Between a vehicle's 200 mm parallel hull and its steering section, a pressure-tight piece must begin the taper and enclose the servos. z runs aft from the hull tube's end, in mm; 270° is down.

- Hull tube: bore 188 for 15 forward of z 0, then 186. Eight M5 screw holes lie at z -9, from 22.5° every 45°, with a key notch at 270°.
- Steering section: shoulder at z 143, 152 across, continuing at a 12.5° half angle. Its plug reaches 35 forward: 141.8 across, then 139.9 with two 3.53 O-rings. Eight M5 threads at z 134, same angles; key pin at 270°.
- Servos reach radius 69 and must pass the aft mouth during assembly.
- Two zinc anodes, 40 × 20 × 6, at z 21, top and bottom; two M4 each, 24 apart across.
- Outside pressure 1.0 MPa, sea water.
- Yearly need: 12.

The piece plugs into the hull tube and receives the steering section. It is turned from 6061-T6, hard anodised and painted. The anodes' seats and the countersinks and threads of all screws are masked and stay bare, since the zinc protects only metal that it is in electrical contact with.

The forward plug carries two grooves, 4.7 mm wide and 2.8 mm deep, which squeeze the 3.53 mm cord by 21%. Its bore opens to 172 mm beyond the screw threads to shed metal. The aft bore is 140 mm, so the servos pass with 1 mm a side.

Outside, a 300 mm radius blends the parallel hull into the 12.5° taper. The inside steps down with it and leaves at least about 5 mm of wall. Hoop stress is about 1.0 × 92 / 5.2 = 18 MPa.

Under the anodes the inside radius drops to 85 mm. With flats at 96.5 mm, that leaves 11.5 mm of metal for blind M4 threads. Two opposed slots in the aft mouth let a blade part the joint.

The part in CadQuery (millimetres):

```python
"""Tail cone."""

from math import cos, radians, sin, tan
import cadquery as cq

HULL_R = 100
NOSE_L = 375
CAP_BAND, RING_BAND = 8, 12
PAYLOAD_L, BATTERY_L, CONTROL_L = 436, 418, 234
TAIL_L, FIN_RING_L, END_L = 143, 74, 174
TAPER = 12.5  # half angle of the tail
TIP_R = 21
SHOULDER_R = 300  # blend from the parallel body into the taper
S_PAYLOAD = NOSE_L + CAP_BAND
S_RING = S_PAYLOAD + PAYLOAD_L
S_BATTERY = S_RING + RING_BAND
S_LUG_RING = S_BATTERY + BATTERY_L
S_CONTROL = S_LUG_RING + RING_BAND
S_TAIL = S_CONTROL + CONTROL_L
S_FIN_RING = S_TAIL + TAIL_L
S_END = S_FIN_RING + FIN_RING_L
S_TIP = S_END + END_L
HULL_SEAL_R = 93
TAIL_SEAL_R = 70
SPIGOT_L, REGISTER_L, REGISTER_STEP, LEAD_IN = 35, 15, 1, 2.75
REGISTER_PLAY, SEAL_PLAY = 0.1, 0.05  # a side
SPIGOT_WALL = 14
GROOVE_W = 4.7
GROOVE_DEEP = 2.8
GROOVES_AT = (19, 26)
SCREW_ROW, JOINT_SCREWS = 9, 8
TAIL_HEAD_R = 76.7
KEY_D = 4
KEY_L = 10
KEY_PROUD = 3.5
KEY_AT = 11
KEY_PLAY = 0.3
KEY_ANGLE = 270
PRY_W = 20
PRY_DEEP = 3
TAIL_PRY_ANGLE = 135
NOTCH_R = 1.5
RING_BORE_R = HULL_SEAL_R - SPIGOT_WALL
S_ANODE = 1516
ANODE_SEAT = 96.5
ANODE_L = 20
ANODE_SCREW_X = 12
PITCHES = {4: 0.7, 5: 0.8}
CLEARANCE = {5: 5.5}
SUNK_HEAD = 2.24  # times the thread, ISO 10642


def spaced(count, first=0):
    return [first + k * 360 / count for k in range(count)]


def radial(z, r, angle):
    """A plane on the hull's skin: z outward, x aft."""
    out = cq.Vector(cos(radians(angle)), sin(radians(angle)), 0)
    return cq.Plane(out * r + cq.Vector(0, 0, z), cq.Vector(0, 0, 1), out)


def tail_r(station):
    return TIP_R + (S_TIP - station) * tan(radians(TAPER))


def joint_row(z, r, count=JOINT_SCREWS):
    return [radial(z, r, a).location for a in spaced(count, 180 / count)]


def drill(body, places, d, depth, mouth=None):
    """Like holes, each running down its place's z. depth is that of the full diameter."""
    r = d / 2
    corners = [(0, 0), *(mouth or [(r, 0)]), (r, -depth), (0, -depth - 0.6 * r)]
    tool = cq.Workplane("XZ").polyline(corners).close().revolve(360, (0, 0), (0, 1)).val()
    for place in places:
        body = body.cut(cq.Workplane(obj=tool.moved(place)))
    return body


def tapped(body, places, size, thread):
    d = round(size - PITCHES[size], 2)
    mouth = [(size / 2, 0), (size / 2, -thread), (d / 2, -thread)]
    return drill(body, places, d, thread + 2 * PITCHES[size], mouth)


def sunk(body, places, size, wall, below=0):
    """For countersunk heads whose tops lie this far below the places."""
    r = CLEARANCE[size] / 2
    head_r = (SUNK_HEAD * size + 2 * below) / 2
    return drill(body, places, 2 * r, wall + 1, [(head_r, 0), (r, r - head_r)])


def half_section(*corners):
    """The section of a turned piece: corners (r, z), or (r, z, c) with a chamfer c, or a radius -c."""
    points = [c[:2] for c in corners]
    section = cq.Sketch().polygon([*points, points[0]])
    for r, z, size in (c for c in corners if len(c) == 3):
        corner = section.reset().vertices(cq.selectors.NearestToPointSelector((r, z, 0)))
        section = corner.chamfer(size) if size > 0 else corner.fillet(-size)
    return section.reset()


knuckle = S_TIP - S_TAIL - (HULL_R - TIP_R) / tan(radians(TAPER))
register, land = HULL_SEAL_R + REGISTER_STEP - REGISTER_PLAY, HULL_SEAL_R - SEAL_PLAY

# the forward spigot is bored out ahead of its screws, to shed metal
fore_relief = [(RING_BORE_R, -14), (86, -18), (86, -SPIGOT_L, 0.5)]
spigot = [
    (land - 0.75, -SPIGOT_L),
    (land, -SPIGOT_L + 2),
    (land, -REGISTER_L + 0.5),
    (register, -REGISTER_L + 1.5),
    (register, 0),
]
skin = [(HULL_R, 0, 0.4), (HULL_R, knuckle, -SHOULDER_R), (tail_r(S_FIN_RING), TAIL_L)]
# with a 20 degree lead-in for the O-rings
socket = [
    (TAIL_SEAL_R + REGISTER_STEP, TAIL_L, 0.5),
    (TAIL_SEAL_R + REGISTER_STEP, TAIL_L - REGISTER_L),
    (TAIL_SEAL_R, TAIL_L - REGISTER_L - LEAD_IN),
]
hollow = [
    (TAIL_SEAL_R, TAIL_L - SPIGOT_L - 3, 1),
    (79, TAIL_L - SPIGOT_L - 3),
    (89, 60),
    (91, 45),
    (91, 38),
    (85, 30),
    (85, 10),
    (RING_BORE_R, -4),
]
part = (
    cq.Workplane("XZ")
    .placeSketch(half_section(*fore_relief, *spigot, *skin, *socket, *hollow))
    .revolve(360, (0, 0), (0, 1))
)

# seal grooves
for z in GROOVES_AT:
    part = part.cut(
        cq.Workplane("XY", origin=(0, 0, -z - GROOVE_W))
        .circle(HULL_SEAL_R + 1)
        .circle(HULL_SEAL_R - GROOVE_DEEP)
        .extrude(GROOVE_W)
    )

# anode seats, flats milled right across the hull
anode_places = [radial(S_ANODE - S_TAIL, ANODE_SEAT, a) for a in (90, 270)]
for place in anode_places:
    part = part.cut(cq.Workplane(place).box(ANODE_L + 1, HULL_R, 10, centered=(True, True, False)))

# angle, width and depth of the two pry slots and the key's notch in the socket's mouth
notches = [
    *[(a, PRY_W, PRY_DEEP) for a in spaced(2, TAIL_PRY_ANGLE)],
    (KEY_ANGLE, KEY_D + KEY_PLAY, KEY_AT + KEY_D / 2 + 0.5),
]
for angle, width, depth in notches:
    slot = cq.Sketch().rect(2 * depth, width).vertices().fillet(NOTCH_R).reset()
    part = part.cut(cq.Workplane(radial(TAIL_L, TAIL_SEAL_R - 2, angle)).placeSketch(slot).extrude(20))

# anode screws
anode_screws = [
    place.location * cq.Location((0, y, 0))
    for place in anode_places
    for y in (-ANODE_SCREW_X, ANODE_SCREW_X)
]
part = tapped(part, anode_screws, 4, 7.5)

# spigot screws and key
part = tapped(part, joint_row(-SCREW_ROW, HULL_SEAL_R + REGISTER_STEP), 5, 9.6)
key_place = radial(-KEY_AT, HULL_SEAL_R + REGISTER_STEP, KEY_ANGLE).location
part = drill(part, [key_place], KEY_D - 0.02, KEY_L - KEY_PROUD + 1)

# socket screws
below = 3.5
part = sunk(
    part,
    joint_row(TAIL_L - SCREW_ROW, TAIL_HEAD_R + below),
    5,
    TAIL_HEAD_R + below - TAIL_SEAL_R,
    below,
)

result = part
```
